- Marks a lock hole on a crane's folding leg, so that the operator finds it at once in poor light, and shields the head of the pin that sits in it.
- Sits on the painted steel face round a 25.5 mm hole, which is the datum.
- The pin's head is 32 mm in diameter and 8 mm high at its rim, and must seat on the steel face itself.
- The pin's pull ring lies flat beside the head, its underside 5 mm above the face.
- The next hole is 96 mm away; the plate's edge is at least 40 mm away.
- Pins are pushed in and drawn at every set-up, often with gloves and grit.
- It must stay bright outdoors for the crane's life.
- 1,800 a year.

A painted mark would be scraped off by the pin within weeks, so the ring is bare 304 stainless, bright without any coating. It is a flat washer shape cut by laser and welded to the leg.

The bore is 34 mm. That leaves 1 mm all round the 32 mm head, so the head still seats on the leg and no locking load passes through the ring. It also guides a pin that is offered up slightly off centre.

The outside is 52 mm, a 9 mm band that shows clearly and stays well inside the 40 mm to the plate's edge.

Thickness is 4.76 mm. This shields more than half the height of the head's rim, yet stays just under the pull ring at 5 mm, which can lie flat and not catch.

CAD program (CadQuery, mm):

```python
"""Lock ring."""

import cadquery as cq

T5 = 4.76

result = cq.Workplane("XY").circle(52 / 2).circle(34 / 2).extrude(T5)
```
